The back and sides of a telescoping boom need a cover that comes off for service. Lengths run up from its lower end, depths forward from the inside of its back.

1. Length 917 mm. It meets a cover 324 mm wide below, and a rib 246 mm wide at the top. It should reach about 200 mm forward.
2. Two bars behind the back have M5 threads at 45 mm and every 136 mm after, seven each. Their rows stand 142 mm from the middle at the bottom and 108 mm at the top.
3. It carries an energy chain's foot: two M5 screws at 777 mm, 43 and 79 mm left of the middle.
4. Three M5 cable ties sit on the left side, at 102, 378 and 654 mm, 22 mm deep.
5. A fixed 10 mm plate sticks out through the left side at 722 mm, from 46 to 178 mm deep.
6. Hands meet its edges. Ten a year.

One sheet with two bends makes the whole cover. In 3 mm aluminium 5052 it weighs about 5 kg, so one person lifts it off, and the alloy takes the 4 mm inside bends.

The back tapers from 324 to 256 mm, so the bends follow the boom and no corner has to be welded. Fourteen plain holes match the bars. The cover is cut 1 mm short at its lower end, as a seam to its neighbour.

The chain's foot and the cable ties need threads, and 3 mm of aluminium is too thin to tap for M5. Their holes take self-clinching nuts.

The fixed plate would trap a closed window. So the left side has a slot, 18 mm wide, that is open at the front edge: the cover slides off backward past the plate, with 4 mm on each side. The straight cut edges are rounded by 0.3 mm before bending.

The part in build123d (millimetres):

```python
"""Shroud. x runs to the right, y up the boom, and z backward from the inside of the back, so that depths forward are negative. The lower end from which the brief measures lies at y = 413."""

import functools
import math
from build123d import *

def sin(degrees):
    return math.sin(math.radians(degrees))


def cos(degrees):
    return math.cos(math.radians(degrees))


def tan(degrees):
    return math.tan(math.radians(degrees))


SIDES = (1, -1)  # right, left
CLEAR = {3: 3.4, 4: 4.5, 5: 5.5, 6: 6.6, 8: 9, 10: 11, 12: 13.5, 16: 17.5}  # ISO 273 medium
CLINCH = {5: (6.4, 8.7, 2), 6: (8.7, 11, 4)}  # self-clinching nut: hole, body, height
EDGE_BREAK = 0.3  # on cut edges that a hand meets
SEAM = 1
FORK_SPAN = 324  # width of the cover below
BACK_Y = -227
COVER_T = 3
SEAM_Z = 413
MOUTH_Z = 1330
FRONT_RIB_Y, SHROUD_TOP_X, RAIL_INSET, CLAMP_RIB_Z = -25, 128, 20, 1135
LOOM_Y = -205
LOOM_TIES = [239 + 276 * k for k in range(4)]
RAIL_SCREWS = [45 + 136 * k for k in range(7)]
CHAIN_X = -61
CHAIN_SCREWS = (-18, 18)
CHAIN_FOOT_Z = 1190
CHAIN_FOOT_SCREWS = [(CHAIN_X + x, CHAIN_FOOT_Z) for x in CHAIN_SCREWS]


def outline(*turns, mode=Mode.ADD):
    """An outline drawn counter-clockwise like a belt: (x, y) is a corner, (x, y, r) a circle that it wraps."""
    turns = [(Vector(t[0], t[1]), t[2] if len(t) > 2 else 0) for t in turns]
    pairs = list(zip(turns, turns[1:] + turns[:1]))
    heads = [math.degrees(math.atan2((b - a).Y, (b - a).X) + math.asin((p - q) / (b - a).length)) for (a, p), (b, q) in pairs]
    edges = []
    for ((a, p), (b, q)), head, after in zip(pairs, heads, heads[1:] + heads[:1]):
        rim = lambda centre, r, angle: centre + Vector(sin(angle), -cos(angle)) * r
        edges.append(Edge.make_line(rim(a, p, head), rim(b, q, head)))
        if q:
            edges.append(Edge.make_three_point_arc(*(rim(b, q, head + (after - head) % 360 * f) for f in (0, 0.5, 1))))
    add(Face(Wire(edges)), mode=mode)


def symmetric(*half):
    """The corners of an outline from those of its right half, given bottom to top."""
    return [*half, *((-t[0], *t[1:]) for t in reversed(half) if t[0])]


def holes(d, points):
    with Locations(*points):
        Circle(d / 2, mode=Mode.SUBTRACT)


def window(x0, x1, y0, y1, r):
    with Locations(((x0 + x1) / 2, (y0 + y1) / 2)):
        RectangleRounded(abs(x1 - x0), abs(y1 - y0), r, mode=Mode.SUBTRACT)


def bend(plane, a, b, t, r, angle):
    """A bend on the edge a-b of a sheet that lies on the plane, left of that edge; up if the angle is positive. Gives the flange's plane: origin at b, x toward a, y outward."""
    start, end = plane.from_local_coords((*b, 0)), plane.from_local_coords((*a, 0))
    flat = Plane(start, x_dir=end - start, z_dir=plane.z_dir)
    axis = Axis(start + flat.z_dir * (r + t if angle > 0 else -r), flat.x_dir * (1 if angle > 0 else -1))
    section = Face(Wire.make_polygon([start, end, end + flat.z_dir * t, start + flat.z_dir * t]))
    add(Solid.revolve(section, abs(angle), axis))
    spin = Axis((0, 0, 0), axis.direction)
    return Plane(axis.position + (start - axis.position).rotate(spin, abs(angle)), x_dir=flat.x_dir, z_dir=flat.z_dir.rotate(spin, abs(angle)))


def cut_edges(sheet, t, where=lambda at: True):
    """The edges on both sides of a sheet's cut faces, which are its thickness wide."""
    across = lambda edge: abs(edge.length - t) < 0.01
    cut = [face for face in sheet.faces().filter_by(GeomType.PLANE) if any(map(across, face.edges())) and 2 * face.area < t * face.outer_wire().length and where(face.center())]
    return [edge for face in cut for edge in face.edges() if not across(edge)]


TAPER = math.degrees(math.atan2(FORK_SPAN / 2 - SHROUD_TOP_X, MOUTH_Z - SEAM_Z))


def shroud_x(z):
    return FORK_SPAN / 2 - (z - SEAM_Z) * tan(TAPER)


def on_rail(along, side):
    return (side * (shroud_x(SEAM_Z + along * cos(TAPER)) - RAIL_INSET), SEAM_Z + along * cos(TAPER))


def shroud_sheet():
    r = 4
    low, top = SEAM_Z, MOUTH_Z
    edge = lambda z, side: (side * (shroud_x(z) - COVER_T - r), z)
    depth = FRONT_RIB_Y - BACK_Y - r
    with BuildPart() as part:
        with BuildSketch():
            outline(*symmetric(edge(low, 1), edge(top, 1)))
            holes(CLEAR[5], [on_rail(along, side) for along in RAIL_SCREWS for side in SIDES])
            holes(CLINCH[5][0], CHAIN_FOOT_SCREWS)
        extrude(amount=COVER_T)
        for a, b in ((edge(low, 1), edge(top, 1)), (edge(top, -1), edge(low, -1))):
            with BuildSketch(bend(Plane.XY, a, b, COVER_T, r, -90)):
                Rectangle(math.dist(a, b), depth, align=Align.MIN)
                if a[0] < 0:  # the fixed plate sticks out through this slot
                    window(CLAMP_RIB_Z - low - 9, CLAMP_RIB_Z - low + 9, 38, depth + 20, 3)
                    holes(CLINCH[5][0], [((z - low - (COVER_T + r) * sin(TAPER)) / cos(TAPER), LOOM_Y - BACK_Y - r) for z in LOOM_TIES[1:]])
            extrude(amount=COVER_T)
        split(bisect_by=Plane((0, low + SEAM, 0), z_dir=(0, 1, 0)))  # the seam to the cover below
    return part.part


@functools.cache
def make_shroud():
    with BuildPart() as part:
        add(shroud_sheet())
        fillet(cut_edges(part, COVER_T), EDGE_BREAK)
    return part.part


result = make_shroud()
```
